- Roof of the box over each rear fender of a tow tug. The box hides a stack of ballast plates.
- Datum: x forward from the drive axle, y outward from the tug's centre line.
- Neighbours in plan: a shoulder panel at x = −153, the frame's side at y = 255, a bulkhead at x = 276.
- The box's wall is a bent 3 mm strip, welded underneath. Its outer face runs from (−150, 256) to (−150, 490), (187, 490) and (275, 440). Its two bends have an outside radius of 6 mm.
- One M12 bolt with a 24 mm washer holds the cover down at (52, 360). A 40 mm spacer stands right under it.
- The upper face lies flush with the deck. It sees rain, and a hand or a tool laid on it.
- 160 a year.

The roof only has to close the box and pass on the pull of one bolt. That suits a flat blank of 3 mm DC01, laser cut, welded to its wall and powder coated with it.

The outline follows the wall's outer face, with the same 6 mm radius at both bends, so no lip stands out. At (275, 440) the wall simply ends, and the corner stays sharp. Towards the fixed neighbours I leave 3 mm at the shoulder and 1 mm at the frame and the bulkhead. The cover then drops in from above after painting.

The bolt hole is 13.5 mm, which gives an M12 bolt 0.75 mm of play all round. The spacer lies directly beneath, so tightening squeezes the sheet and doesn't dish it. No stiffening is needed.

The blank is flat and has no handed feature. Turned over, it serves the other side of the tug.

CAD program (build123d, mm):

```python
"""Upper cover top."""

from math import radians, tan
from build123d import *

BULKHEAD_X = 276
REAR_Y, AXLE_PLATE_T = 243, 12
AXLE_PLATE_Y = REAR_Y + AXLE_PLATE_T
TAIL_X = -285
FENDER_Y = 490
COVER_Y, COVER_T = 440, 3
FENDER_PLAN = [(TAIL_X, COVER_Y), (-197, FENDER_Y), (187, FENDER_Y), (BULKHEAD_X - 1, COVER_Y)]
SHOULDER_X = -153
REAR_BOLT = (52, 360)


def outline(corners, plane=Plane.XY):
    """A sketch through the corners; a third number rounds that corner."""
    points = [corner[:2] for corner in corners]
    if sum(a[0] * b[1] - a[1] * b[0] for a, b in zip(points, points[1:] + points[:1])) < 0:
        points.reverse()
    with BuildSketch(plane) as sketch:
        Polygon(*points, align=None)
        for u, v, radius in (corner for corner in corners if len(corner) > 2):
            fillet(sketch.vertices().sort_by_distance((u, v, 0))[0], radius)
    return sketch.sketch


def holes(diameter, spots, plane=Plane.XY, depth=None):
    """Drills the part being built from a plane: right through, or to a depth that ends in the drill's point."""
    with Locations(plane), Locations(*spots):
        if depth is None:
            Hole(diameter / 2, 1000)
        else:
            point = diameter / 2 / tan(radians(59))
            Cylinder(diameter / 2, depth, align=HANGING, mode=Mode.SUBTRACT)
            with Locations((0, 0, -depth)):
                Cone(0, diameter / 2, point, align=HANGING, mode=Mode.SUBTRACT)


HANGING = (Align.CENTER, Align.CENTER, Align.MAX)
CLEAR = {3: 3.4, 4: 4.5, 5: 5.5, 6: 6.6, 8: 9, 10: 11, 12: 13.5, 16: 17.5}
UPPER_BACK, UPPER_INNER = SHOULDER_X + 3, AXLE_PLATE_Y + 1

with BuildPart() as top:
    extrude(outline([(UPPER_BACK, UPPER_INNER), (UPPER_BACK, FENDER_Y, 6), (*FENDER_PLAN[2], 6), FENDER_PLAN[3], (FENDER_PLAN[3][0], UPPER_INNER)]), COVER_T / 2, both=True)
    holes(CLEAR[12], [REAR_BOLT])

result = top.part
```
